A mower's blade motor stands on the floor of a plastic cup, and wet clippings lie against the underside of that floor. Four M4 screws come up through it into the motor's face on a 36 mm circle, round a 14 mm centring spigot, and water must not creep in along them. For the seal, the cup has a flat annular recess 0.8 mm deep, from 17.4 to 50.8 mm in diameter; the motor's face bears on the plastic inside and outside it. The joint is static, warm and shaken while mowing, and is made once in each of 10,000 mowers a year.

Nothing moves here, so a flat ring cut from sheet is enough, and a steel-rule die costs little. NBR stands water and any grease from the motor.

The sheet is 1 mm thick. The recess of 0.8 mm squeezes it by a fifth and lets the motor seat on hard plastic, so that the rubber sets neither its height nor its squareness.

The ring is a band from 33 to 39 mm in diameter, with a 9 mm eye round each screw. The four holes are 4.1 mm, close round the screws. 2.4 mm of rubber surrounds each hole, so every screw is sealed on its own.

A plain ring from 18 to 50 mm would nearly fill the recess, but solid rubber changes its shape, not its volume. That ring would hold 1,656 mm³, and the recess with the four screws in it has room for 1,391, so the motor would stand about 0.15 mm off the plastic, on rubber. The band and its eyes hold 435 mm³, which has room to spread.

The recess doesn't centre so narrow a ring. Two 3 mm pins, put up through opposite screw holes in the floor, hold it in line until the other two screws are in.

CAD program (FreeCAD, mm):

```python
"""Motor gasket."""

import math
import FreeCAD as App
import Part
from FreeCAD import Vector

def polar(radius, count, start=0):
    return [(radius * math.cos(a), radius * math.sin(a)) for a in (math.radians(start + 360 * k / count) for k in range(count))]


GASKET_HOLE, GASKET_EYE = 4.1, 9  # each screw's hole, and the eye of rubber round it
BLADE_MOTOR_SCREWS = polar(18, 4)
MOTOR_GASKET = (33, 39, 1)  # a narrow band, so that the squeezed rubber has room to spread in the recess
sizes = MOTOR_GASKET
screws = BLADE_MOTOR_SCREWS

bore, outside, thickness = sizes
band = Part.makeCylinder(outside / 2, thickness).cut(Part.makeCylinder(bore / 2, thickness))

eyes = []
holes = []
for x, y in screws:
    centre = Vector(x, y, 0)
    eye = Part.makeCylinder(GASKET_EYE / 2, thickness, centre)
    # the eye's seam lies along the band, where the fuse swallows it
    eyes.append(eye.rotated(centre, Vector(0, 0, 1), math.degrees(math.atan2(y, x)) + 90))
    holes.append(Part.makeCylinder(GASKET_HOLE / 2, thickness, centre))

gasket = band.multiFuse(eyes).removeSplitter()
gasket = gasket.cut(holes).removeSplitter()

result = gasket
Part.show(result)
```
